Design the fixing point for the end of a bumper-like steel skin on a warehouse robot. The skin is 2 mm thick, stands upright along the robot's side and has a level slot, 12 x 5.5 mm, for an M5 screw whose axis is 26 mm above the robot's 4 mm steel floor plate. The fixing point stands on that plate, against the skin's inner face, and can't be reached from behind once the robot is closed. Knocks put up to 500 N on the skin at the screw, square to it. The robot works in unheated halls; each has four of these points, so 800 are needed a year.

Nobody can hold a nut behind the skin, so the thread has to be in the part itself. A plain upright plate, welded to the floor plate, does that with one cut and one tapped hole.

I make it of 6 mm S355. That gives an M5 screw more than its own diameter of thread, and the laser cuts it cheaply. It is powder coated after welding, with the thread plugged, because the coat would jam the screw.

The foot is 48 mm long and the plate narrows to 24 mm at the top, because the bending moment grows toward the weld. At the foot, 500 N × 26 mm = 13 N m acts on 48 × 6² / 6 = 288 mm³, which gives 45 MPa. The weld bears more: the outer face lies against the skin, so only the inner side can take a fillet. With a 3 mm throat along all 48 mm it has 48 × 3² / 6 = 72 mm³, which gives 181 MPa. A fillet on S355 may bear about 240 MPa, so it holds, but it is the weakest spot. It is carried round both ends of the foot, to help keep a knock from opening its root.

The plate ends 12 mm above the screw's axis, and its two upper corners are rounded to 5 mm. The skin's slot takes up the welding error along the robot, so the hole needs no machining afterwards.

The part in CadQuery (millimetres):

```python
"""Band lug, the fixing point for the skin's end.

x = 0 is the middle of its thickness, y = 0 the robot's middle and z = 0 the ground; the floor plate's top is at z = 39.
"""

import cadquery as cq

BELLY_Z = 35
BAND_SCREW = (501, 65)
BASE_T = 4
HEAVY_T = 6
FLOOR_Z = BELLY_Z + BASE_T

y, z = BAND_SCREW
lug = (
    cq.Workplane("YZ")
    .polyline([(y - 24, FLOOR_Z), (y + 24, FLOOR_Z), (y + 12, z + 12), (y - 12, z + 12)])
    .close()
    .extrude(HEAVY_T / 2, both=True)
    .edges("|X and >Z")
    .fillet(5)
    .faces(">X")
    .workplane(origin=(0, y, z))
    .hole(5)
)

result = lug
```
